When a truck tips a waste bin over its cab, the bin's two front corners rest against the truck's fork carrier. Each corner needs protection.

- The front wall and side wall are 2.66 mm mild steel and meet at 90°. A V groove, pressed about 17 mm inward, runs along the front wall from 642 to 698 mm above ground.
- The side wall turns the corner with an outside radius of 6.2 mm. Its flange laps 28 mm across the front, standing 2.66 mm proud of the front wall.
- Datum: the flange's front face. A fork pocket on the side wall has its lower leg cut back by 4.8 mm as far as 127 mm behind the datum.
- A gusset below that pocket, 541 to 627 mm above ground, stands on the protection 18 mm behind the datum.
- The carrier presses with 2,900 N, centred about 570 mm above ground.
- It is knocked at every emptying, and people brush past it.
- Two a bin, left and right alike if possible: 2,000 a year.

The carrier's push should reach both walls, not just the thin flange at the corner. One plate wrapped round the corner does that: 4.76 mm, laser-cut, with a single bend. It is mild steel because the inside radius has to be 6.2 mm to hug the corner, and stronger S355 would need about 9 mm.

The front leg reaches 100 mm in from the side wall's outer face. The flange stands 2.66 mm proud of the wall, so a square bend would leave the leg's far edge in the air. The plate is therefore bent about 2° past square and touches both the flange and the front wall beyond it. Only its top 26 mm, which cross the wall's groove, rest on the flange alone.

The side leg runs 126 mm back, 1 mm inside the cut in the pocket. The plate is 200 mm high, from 468 to 668 mm above ground, so it backs the whole gusset. It is symmetrical about mid-height: turned over, it fits the other corner. The four free corners are rounded to 3 mm, and tumbling takes off the sharp edges.

The model, in CadQuery:

```python
"""Bump plate. Takes the truck's fork carrier; bent past square, it bears on the side wall's lap and on the front wall."""

import math

import cadquery as cq

WALL_T, PLATE_T = 2.66, 4.76
BEND_R = 3.5
CORNER_R = 3
LAP = 28
BUMP_W = 100
BUMP_L = 126
BUMP_H = 200

mid = PLATE_T / 2
proud = (LAP + mid) * WALL_T / (BUMP_W - LAP)

# The front leg leans off square; its middle line runs from (-BUMP_W, end_y) to (mid, bend_y)
end_y = WALL_T - mid
bend_y = -mid - proud
lean = math.atan2(end_y - bend_y, BUMP_W + mid)
dx, dy = mid * math.sin(lean), mid * math.cos(lean)
rise = mid * math.tan(lean) + mid / math.cos(lean)
outer = (PLATE_T, bend_y - rise)
inner = (0, bend_y + rise)

plate = (
    cq.Workplane("XY")
    .polyline([
        (-BUMP_W - dx, end_y - dy),
        outer,
        (PLATE_T, BUMP_L),
        (0, BUMP_L),
        inner,
        (-BUMP_W + dx, end_y + dy),
    ])
    .close()
    .extrude(BUMP_H / 2, both=True)
)

# Bend
inner_r = BEND_R + WALL_T
plate = plate.edges("|Z").edges(cq.selectors.NearestToPointSelector((*outer, 0))).fillet(inner_r + PLATE_T)
plate = plate.edges("|Z").edges(cq.selectors.NearestToPointSelector((*inner, 0))).fillet(inner_r)

# Corners of the two free ends
plate = plate.faces("<X or >Y").edges("#Z").fillet(CORNER_R)

result = plate
```
